Lower shell of a folding camera drone; it closes the battery bay and holds the rear arms' lower hinges. Datum in mm: ground z 0, centreline x 0, y aft.
- Hull above: joint at z 28, 50.5 wide, y -36.3 to 77.7. Two bosses for 2 mm screws end at z 36, x ±13, y -29.8. Two slots for tenons, 5.8 x 1.9 and 2.1 deep, at x ±37, y 75.45. Beside the battery, its ducts take up the rear arms' wires.
- Canopy: four of its screws, at x ±21, y 20 and 72, are driven from below, through this shell and the empty battery bay.
- Hinges: x ±38, y 65. Arm underside z 14.2, barrel bore 14.8. Below it sits a notched cam, 11.4 across, 1.5 thick. A 3.5 pin with 6 head enters from below and pulls 104 N. Arms swing 120° outward from forward. Folded, an arm's neck reaches from 3.8 inboard to 7.4 outboard of the pivot; it stops against this shell at both ends of the swing.
- Battery: slides in from the tail; underside z 14.5 at y -26, 13.4 at y 78; 42.9 and 45.1 wide there.
- Radio board: underside z 10.3, screws x ±12, y -13.5 and 33.5. Its cooler, 34 x 40 at y 10, has fins 30.7 wide, reaching down to z 1.5. Card: left side, y 6, z 12.
- Ground camera: same height, screws x ±9, y 46.
- Four adhesive feet, 8 x 2.2.
- 30,000 a year.

One ABS moulding can carry all these seats, and the volume pays for its tool. Walls are 1.3 mm; only the card's slot needs a slide. Solid posts behind the open arms' stops would be up to 3.8 mm thick on a 4 mm foot. At three times the wall they would sink and hold up the cooling. So each post is slotted from its aft face into upright ribs about 1.3 thick, with 1.3 left toward the arm and under the tenon on its top. The slots run out below, so they need no slide. Under the open arm the foot is not filled: the 1.3 floor and outer wall go on there, and a 1.2 rib ties the post to the hinge's spigot.

Each hinge gets a hollow spigot, 14.6 across at the arm's underside and 2.8 high, on which the barrel turns. Inside it, small ribs enter the cam's notches and stop it turning. The pin's head bears under a 1.2 mm floor: 104 N on 17.8 mm2 is 5.8 MPa. The side walls are notched down from the joint so that the arms can swing.

Two lengthwise rails carry the battery. They follow its taper 0.15 below it, and the left one is broken for the card.

The cooler's side edges rest on the floor around a 31.3 x 40.4 window. Skids beside it reach down to z 1.2, so a broad stone meets them before the fins. Deep cups take the screws up to the hull's bosses.

The model, in build123d:

```python
"""Belly."""

import math
from functools import cache
from build123d import *

WALL = 1.3  # body shells
THIN = 1.2  # the arms' barrels, the duct walls, the floors under the screws' heads
RIB = 1.0
DRAFT = math.tan(math.radians(1))
FINE_DRAFT = math.tan(math.radians(0.6))  # bosses, ribs, bores
SHUT_OFF = math.tan(math.radians(3))  # edges of notches, where the mould's halves shut on each other
COVE, ROOT_COVE = 0.6, 0.3  # inside corners between walls, and at the roots of ribs and bosses
PLAY = 0.2
LEAD_IN = 0.3
SHELL_SCREW = dict(boss=4.2, pilot=1.6, hole=2.3, head=4.2)
SMALL_SCREW = dict(boss=3.7, pilot=1.35, hole=2.0, head=3.6)
SEAM = 50  # canopy on hull
WAIST = 28  # hull on belly
KEEL = 5  # underside of the belly
KEEL_TOP = KEEL + WALL
REAR_STOP_CORNER = ((42.1, 76), -35)
STOP_SCREW = (30, -63.5)  # one of the canopy's screws, ahead of this shell
CANOPY_SCREWS = [(17.3, -81, SEAM, 9), (*STOP_SCREW, SEAM, 9), (21, 20, 60, 9), (21, 72, 56, 9)]  # x, y, where boss meets cup, depth of the pilot
TRUNK_HALF, TRUNK_FRONT, HULL_END = 25.5, -36.5, 78
REAR_LUG = [(22, 47.5), (48.5, 57.5, 8), (48.5, 72, 6), (40.5, 77.4, 3), (22, 77.4)]
STOP_TENON, TENON_H = (5.6, 1.7, 0.5, 37, 75.45), 1.8  # ties the open rear arm's stop to the hull
STOP_SLOTS = [((34.8, 74.85), (36.5, 75.3)), ((38, 75.35), (39.9, 76.3))]  # the two front corners of each slot in the post behind that stop
LUG_DEPTH = 4
DUCT = [(19, 50), (31.5, 53, 2), (31.5, 76.1, 2), (19, 76.5)]  # fairing that leads the rear arm's wires up; the battery's hook catches in it
DUCT_WALL_X = 23.7
DUCT_WALL_TOP = 43.5
BELLY_SCREW, BELLY_CUP = (13, -29.8), 36
RAIL_X = 18.3
DRIVER_HOLE = 3.4
FEET, FOOT_D, FOOT_H = [(13, -21), (13, 63)], 8, 2.2
REAR_PIVOT = (38, 65)
FOLD = 120
ROOT_R, ROOT_H = 8.6, 13.6
REAR_ARM_Z = WAIST - PLAY - ROOT_H
SPIGOT_D = 2 * (ROOT_R - THIN - 0.1)
SPIGOT_H = 2.8
CAM_R = 5.7
CAM_TRACK = 4.2
CAM_BODY = 1.5
CAM_TURN = 110
CAM_NOTCH, CAM_NOTCHES = 1.6, (68, 112, 248, 292)  # width and bearings of the notches that hold the fixed cam
FIXED_CAM_TURN, CAM_SEAT = CAM_TURN - FOLD / 2, -1.8  # its seat lies under the arm
HINGE_PIN = dict(head=6, head_h=1.1, shank=3.5, shank_l=16.8, thread=2.5, pitch=0.45, thread_l=3.6, socket=2, edge=0.15)
REAR_ARM = dict(beam=2.2, pod=2.2, length=115, leg=0)
BEAM_HALF = 6
NECK = 0.8
MODULE_Z = 10.3
VIDEO_Y = 10
VIDEO_SCREW = (12, 23.5)
CARD_Y = 6
CARD_SLOT = (12.5, 2.4)
FLOW_Y, FLOW_SCREW = 46, 9
HEAT_PLATE = (34, 40, 1.5)
FINS, FIN, FIN_PITCH, FIN_H = 10, 1, 3.3, 4.8  # they stand out through the belly, into the open air
BATTERY_Z = 29.6
CASE_FRONT = -26
CASE_W = 42.9
CASE_H = 30.2
LATCH_Z = 39
CATCH_Y = 74.6


def pair(x, y):
    return [(x, y), (-x, y)]


def corners(x, y, centre=0):
    return pair(x, centre - y) + pair(x, centre + y)


def flipped(points):
    """The outline mirrored in x, running the same way round."""
    return [(-p[0], *p[1:]) for p in reversed(points)]


def whole(half):
    """A symmetric outline from its +x half."""
    return half + [p for p in flipped(half) if p[0]]


def oblong(width, length, radius=0, x=0, y=0):
    return [(x + i * width / 2, y + j * length / 2, radius) for i, j in ((1, -1), (1, 1), (-1, 1), (-1, -1))]


def polar(radius, angle, x=0, y=0):
    return x + radius * math.cos(math.radians(angle)), y + radius * math.sin(math.radians(angle))


def strip(start, end, width):
    """The outline of a rib from one point to another."""
    bearing = math.degrees(math.atan2(end[1] - start[1], end[0] - start[0]))
    return [polar(width / 2, bearing + side, *point) for point, side in ((start, -90), (end, -90), (end, 90), (start, 90))]


def shrunk(points, by, least=0.3):
    """An anticlockwise outline of (x, y, corner radius) moved inward; least: the smallest radius left."""
    moved = []
    for before, here, after in zip(points[-1:] + points[:-1], points, points[1:] + points[:1]):
        into, out = (Vector(b[0] - a[0], b[1] - a[1]).normalized() for a, b in ((before, here), (here, after)))
        mitre = Vector(-into.Y - out.Y, into.X + out.X) * (by / (1 + into.dot(out)))
        radius = here[2] if len(here) > 2 else 0
        moved.append((here[0] + mitre.X, here[1] + mitre.Y, radius and max(radius - by * math.copysign(1, into.cross(out).Z), least)))
    return moved


def outline(points, plane=Plane.XY):
    """A sketch of a polygon with rounded corners."""
    with BuildSketch(plane) as sketch:
        Polygon(*[p[:2] for p in points], align=None)
        for x, y, radius in (p for p in points if len(p) > 2 and p[2]):
            fillet(sketch.vertices().sort_by_distance((x, y, 0))[0], radius)
    return sketch.sketch


def stack(points, levels, plane=Plane.XY, least=0.3):
    """A drafted block: the outline at each (height, inset) of levels."""
    with BuildPart() as block:
        loft([outline(shrunk(points, inset, least), plane.offset(height)) for height, inset in levels], ruled=True)
    return block.part


def slab(points, start, end, plane=Plane.XY):
    with BuildPart() as block:
        extrude(outline(points, plane.offset(start)), amount=end - start, dir=plane.z_dir)
    return block.part


def rib(points, tip, root, plane=Plane.XY, draft=FINE_DRAFT):
    """A rib or slot that has this outline at its tip and widens toward its root."""
    return stack(points, [(tip, 0), (root, -abs(root - tip) * draft)], plane)


def posts(spots, d, tip, root, mode=Mode.ADD, plane=Plane.XY, draft=FINE_DRAFT):
    """Round bosses, or cored holes, that are d across at the tip and widen toward the root."""
    height = abs(root - tip)
    radii = (d / 2, d / 2 + height * draft)[:: 1 if root > tip else -1]
    with Locations(*[plane.location * Pos(x, y, (tip + root) / 2) for x, y in spots]):
        Cone(*radii, height, mode=mode) if draft else Cylinder(d / 2, height, mode=mode)


def holes(spots, d, start, end, plane=Plane.XY):
    posts(spots, d, start, end, Mode.SUBTRACT, plane, 0)


def bores(spots, d, mouth, end, plane=Plane.XY, draft=0):
    """Holes with a lead-in chamfer at their mouth."""
    way = math.copysign(1, end - mouth)
    floor = d / 2 - abs(end - mouth) * draft
    with BuildPart(mode=Mode.PRIVATE) as pin:
        revolve(outline([(0, mouth), (d / 2 + LEAD_IN, mouth), (d / 2, mouth + way * LEAD_IN), (floor, end), (0, end)], Plane.XZ), Axis.Z)
    add([plane.location * Pos(x, y) * pin.part for x, y in spots], mode=Mode.SUBTRACT)


def spigots(spots, d, tip, root, draft=0):
    """Round seats with a lead-in chamfer at their tip."""
    way = math.copysign(1, root - tip)
    with BuildPart(mode=Mode.PRIVATE) as pin:
        revolve(outline([(0, tip), (d / 2 - LEAD_IN, tip), (d / 2, tip + way * LEAD_IN), (d / 2 + abs(root - tip) * draft, root), (0, root)], Plane.XZ), Axis.Z)
    add([Pos(x, y) * pin.part for x, y in spots])


def pilots(spots, screw, mouth, end, plane=Plane.XY):
    """Cored holes in which a screw forms its thread."""
    bores(spots, screw["pilot"] + 0.05, mouth, end, plane, FINE_DRAFT)


def screw_bosses(spots, screw, tip, root, depth, plane=Plane.XY):
    posts(spots, screw["boss"], tip, root, plane=plane)
    pilots(spots, screw, tip, tip + math.copysign(depth, root - tip), plane)


def screw_cups(spots, screw, outside, top, plane=Plane.XY):
    """Cups that sink a screw's head from the face at outside; they end at top."""
    way = math.copysign(1, top - outside)
    posts(spots, screw["head"] + 2 * RIB, top, outside + way * RIB, plane=plane)
    posts(spots, screw["head"], top - way * THIN, outside - way, Mode.SUBTRACT, plane)
    holes(spots, screw["hole"], top, top - way * THIN, plane)


def inside_corners(part, where=lambda x, y, z: True, hollow=False):
    """The edges at which two faces meet in a sharp inside corner; where picks among them by their middles. hollow: the part is the room in a piece."""
    sides = {}
    for face in part.faces():
        for edge in face.edges():
            sides.setdefault(edge, []).append((face, edge))
    found = []
    for edge, faces in sides.items():
        if len(faces) == 2 and where(*edge @ 0.5):
            (first, run), (second, _) = faces
            normals = [face.normal_at(edge @ 0.5) for face in (first, second)]
            if normals[0].cross(run % 0.5).dot(normals[1]) * (-1 if hollow else 1) > 0.7:
                found.append(edge)
    return found


def at_height(*heights):
    """Picks what lies at one of these z."""
    return lambda x, y, z: any(abs(z - height) < 0.01 for height in heights)


def coved(room, end=0):
    """A hollow whose floor, or with end -1 its ceiling, is rounded into its walls."""
    return room.fillet(COVE, room.faces().sort_by(Axis.Z)[end].edges())


def mirrored(shape):
    with BuildPart() as other:
        add(shape)
        mirror(about=Plane.YZ, mode=Mode.REPLACE)
    return other.part


def both_sides(shape):
    return [shape, mirrored(shape)]


def swing(sizes, pivot, way):
    """Plan of the opening in which a left arm swings; its two edges are the arm's stops. way: 1 if it folds aft."""
    inner, outer = sizes["beam"] - BEAM_HALF, sizes["beam"] + BEAM_HALF - NECK
    opened = [tuple(Vector(outer, y).rotate(Axis.Z, -FOLD))[:2] for y in (0, 26)]
    points = [(inner, 0), *opened, (30, 0), (30, 30), (inner, 30)]
    return [(pivot[0] + x, pivot[1] + way * y) for x, y in points][::way]


def shut_off(corner, bearing, way, tip, root):
    """Breaks a stop's outer corner by a leaning facet that looks along the bearing, and runs on outward from there. way: -1 toward the nose."""
    plane = Plane.XY.rotated((0, 0, bearing)).shift_origin((*corner, 0))
    return rib(oblong(40, 40, 0, 20, 17 * way), tip, root, plane, SHUT_OFF)


def trunk(front=0):
    return whole([(TRUNK_HALF, TRUNK_FRONT + front, 5), (TRUNK_HALF, HULL_END + 8)])


def lower_hinge_seat(pivots, z, under, turn):
    """A hollow spigot that the arm's root turns on, with four ribs that hold the fixed cam, and the pin's counterbore; z: underside of the arm."""
    spigots(pivots, SPIGOT_D - 2 * SPIGOT_H * DRAFT, z + SPIGOT_H, under + RIB, DRAFT)
    for x, y in pivots:
        add(rib(oblong(2 * ROOT_R - 0.6, RIB, 0, x, y), z - PLAY, under + WALL))
        add(rib(oblong(RIB, 2 * ROOT_R - 0.6, 0, x, y), z - PLAY, under + WALL))
    posts(pivots, 2 * CAM_R + PLAY, z + CAM_SEAT, z + SPIGOT_H, Mode.SUBTRACT)
    for x, y in pivots:
        for angle in CAM_NOTCHES:
            ends = [polar(radius, angle + math.copysign(1, x) * turn, x, y) for radius in (CAM_TRACK + 0.1, CAM_R + 0.6)]
            add(stack(strip(*ends, CAM_NOTCH - 0.1), [(z + CAM_SEAT, 0), (z + CAM_SEAT + CAM_BODY - LEAD_IN, 0), (z + CAM_SEAT + CAM_BODY - 0.1, PLAY)]))
    head = z + ROOT_H + PLAY - HINGE_PIN["shank_l"]
    holes(pivots, HINGE_PIN["head"] + 0.4, head, under - 1)
    holes(pivots, HINGE_PIN["shank"] + 0.15, head, z)


def case_size(y):
    """Half width and half height of the tapered battery case at y."""
    return tuple(size / 2 + (y - CASE_FRONT) * FINE_DRAFT for size in (CASE_W, CASE_H))


def beyond_hull_end():
    """The hull's and belly's end faces, which the battery's flange stops on; they lean forward toward the keel for draft."""
    lean = [(HULL_END - FINE_DRAFT * (SEAM + 5 - z), z) for z in (0, SEAM + 5)]
    return slab([lean[0], (HULL_END + 20, 0), (HULL_END + 20, SEAM + 5), lean[1]], -50, 50, Plane.YZ)


def belly_form(inset):
    top, shelf = WAIST + bool(inset), REAR_ARM_Z - PLAY - LUG_DEPTH
    keel = stack(trunk(), [(KEEL + inset, 4.6 + 0.6 * inset), (13 + 0.25 * inset, 0.5 + inset), (top, 0.25 + inset)], least=1 if inset else 0.3)
    lug = stack(REAR_LUG, [(shelf + inset, 1.6 + inset / 2), (shelf + 2.2 + inset / 2, 0.25 + inset), (top, inset)])
    with BuildPart() as form:
        add([coved(keel), *both_sides(coved(lug))] if inset else [keel, *both_sides(lug)])
    return form.part


def belly_openings():
    """Notches from the waist in which the rear arms swing."""
    floor, folded = REAR_ARM_Z - PLAY, (REAR_PIVOT[0] + REAR_ARM["beam"] - BEAM_HALF - 0.03, DUCT[1][1])
    notch = stack(swing(REAR_ARM, REAR_PIVOT, -1), [(floor, -0.02), (WAIST + 1, -0.16)])
    return both_sides(notch + shut_off(*REAR_STOP_CORNER, 1, floor, WAIST + 1) + shut_off(folded, 0, -1, floor, WAIST + 1))


def beyond_mouth():
    """Between the walls' ends, which the battery's flange stops on, the belly's end leans further: there the mould shuts across the battery's mouth."""
    half, end = TRUNK_HALF - 1.4, HULL_END - 0.3
    with BuildPart() as beyond:
        loft([outline(oblong(2 * (half + fall * FINE_DRAFT), 20, 0, 0, end + 10 - fall * SHUT_OFF), Plane.XY.offset(WAIST - fall)) for fall in (-1, WAIST)], ruled=True)
    return beyond.part


def rear_stop_post():
    """Stands between the lug's wall and the arm's root, behind the open arm's stop; a rib ties its foot to the hinge's spigot."""
    x, y = REAR_PIVOT
    with BuildPart() as post:
        add(rib(oblong(12, 9, 0, x + 1.5, y + ROOT_R + 0.7), WAIST + 2, KEEL))
        # under the arm the lug stays open, down to its floor
        posts([REAR_PIVOT], 2 * ROOT_R + 2 * PLAY, KEEL - 1, WAIST + 3, Mode.SUBTRACT)
        add(stack(swing(REAR_ARM, REAR_PIVOT, -1), [(KEEL - 1, 0.3), (WAIST + 3, 0)]), mode=Mode.SUBTRACT)
        add(rib(oblong(THIN, 3.4, 0, x, y + ROOT_R - 0.4), REAR_ARM_Z - PLAY - 0.1, KEEL))
    return post.part


def duct_wall(foot):
    """Parts the rear arm's wires from the battery and guides it at the mouth; above the waist it stands in the hull's duct, clear of the latch."""
    front, hook = DUCT[1][1] + 1, CATCH_Y - 4.8
    side = [(front - 6.7, foot), (HULL_END + 1, foot), (HULL_END + 1, WAIST), (CATCH_Y - 0.3, WAIST), (CATCH_Y - 0.5, LATCH_Z - 3, 1.5), (hook, LATCH_Z - 3), (hook - 0.2, DUCT_WALL_TOP, 1.5),
            (front + 0.3, DUCT_WALL_TOP, 1.5), (front, WAIST), (front - 6.7, WAIST)]
    inner, outer = DUCT_WALL_X - THIN / 2, DUCT_WALL_X + THIN / 2
    with BuildPart() as wall:
        add(rib([(inner, front - 9), (outer, front - 9), (outer, HULL_END - 2), (outer + 0.4, HULL_END - 1.6), (outer + 0.4, HULL_END + 0.5), (outer + 0.1, HULL_END + 0.5), (inner, HULL_END - 3)], DUCT_WALL_TOP + 1, KEEL))
        add(slab(side, inner - 2, outer + 2, Plane.YZ), mode=Mode.INTERSECT)
        add(beyond_hull_end(), mode=Mode.SUBTRACT)
    return wall.part


def fin_window():
    return oblong((FINS - 1) * FIN_PITCH + FIN + 0.6, HEAT_PLATE[1] + 0.4, 0.3, 0, VIDEO_Y)


def driver_holes():
    """Through these a driver reaches the canopy's rear screws while the battery is out."""
    return [spot for x, y, *_ in CANOPY_SCREWS if y > TRUNK_FRONT for spot in pair(x, y)]


def card_slot():
    return slab(oblong(*CARD_SLOT, 0.5, CARD_Y, MODULE_Z + 1.8), RAIL_X + 2, TRUNK_HALF + 2, Plane.YZ)


@cache
def make_belly():
    feet = [spot for foot in FEET for spot in pair(*foot)]
    sill = BATTERY_Z - case_size(HULL_END)[1] - 0.15
    with BuildPart() as room:
        add(belly_form(WALL))
        # rails for the battery; the left one is broken for the memory card
        for x, start, end in [(-RAIL_X, CASE_FRONT, HULL_END), (RAIL_X, CASE_FRONT, CARD_Y - 8), (RAIL_X, CARD_Y + 8, HULL_END)]:
            side = [(start, KEEL), (end, KEEL), *[(y, BATTERY_Z - case_size(y)[1] - 0.15) for y in (end, start + 3)]]
            with BuildPart(mode=Mode.SUBTRACT):
                add(rib(oblong(WALL, 120, 0, x, 26), sill + 2, KEEL))
                add(slab(side, x - 2, x + 2, Plane.YZ), mode=Mode.INTERSECT)
        fillet([edge for foot in room.faces().sort_by(Axis.Z)[0].inner_wires() for edge in foot.edges()], ROOT_COVE)
        add(rib(oblong(60, 2 * WALL + 1.5, 0, 0, HULL_END - 0.7), sill, KEEL), mode=Mode.SUBTRACT)
        add([*both_sides(rear_stop_post()), *both_sides(duct_wall(KEEL_TOP))], mode=Mode.SUBTRACT)
    with BuildPart() as belly:
        add(belly_form(0))
        posts(feet, FOOT_D + 1.6, FOOT_H, KEEL + 0.5, draft=0.15)
        add(both_sides(rib(oblong(WALL, HEAT_PLATE[1] + 4, 0.4, HEAT_PLATE[0] / 2, VIDEO_Y), KEEL_TOP - FIN_H - 0.3, KEEL + 0.3)))  # skids that guard the fins
        add([room.part, beyond_hull_end(), *belly_openings()], mode=Mode.SUBTRACT)
        add(both_sides(duct_wall(WAIST - 1)))
        add(beyond_mouth(), mode=Mode.SUBTRACT)
        posts(feet, FOOT_D - 1, FOOT_H + WALL, KEEL_TOP, Mode.SUBTRACT, draft=0.1)
        lower_hinge_seat(pair(*REAR_PIVOT), REAR_ARM_Z, REAR_ARM_Z - PLAY - LUG_DEPTH, -FIXED_CAM_TURN)
        screw_cups(pair(*BELLY_SCREW), SHELL_SCREW, KEEL, BELLY_CUP)
        # seats of the video board and the flow camera
        screw_bosses(corners(*VIDEO_SCREW, VIDEO_Y) + pair(FLOW_SCREW, FLOW_Y), SMALL_SCREW, MODULE_Z, KEEL + RIB, 4.4)
        # coves round the feet, the skids and the bosses, and along the ducts' walls
        fillet(inside_corners(belly.part, lambda x, y, z: at_height(KEEL, FOOT_H + WALL)(x, y, z) or at_height(KEEL_TOP)(x, y, z) and FEET[0][1] < y < FEET[1][1]), ROOT_COVE)
        fillet(inside_corners(belly.part, lambda x, y, z: DUCT_WALL_X < abs(x) < TRUNK_HALF and at_height(REAR_ARM_Z - PLAY - LUG_DEPTH + WALL)(x, y, z)), ROOT_COVE)
        holes([(0, FLOW_Y)], 7, KEEL, KEEL_TOP)
        holes(driver_holes(), DRIVER_HOLE, KEEL - 1, sill + 1)
        add(both_sides(stack(oblong(*STOP_TENON), [(WAIST - 0.1, 0), (WAIST + TENON_H - LEAD_IN, 0.02), (WAIST + TENON_H, LEAD_IN)])))
        # slots that open aft and below part the posts behind the open arms' stops into ribs
        for near, far in STOP_SLOTS:
            add(both_sides(rib([near, far, (far[0], HULL_END + 1), (near[0], HULL_END + 1)], WAIST - WALL, KEEL)), mode=Mode.SUBTRACT)
        add([slab(fin_window(), KEEL, KEEL_TOP), card_slot()], mode=Mode.SUBTRACT)
    return belly.part


result = make_belly()
```
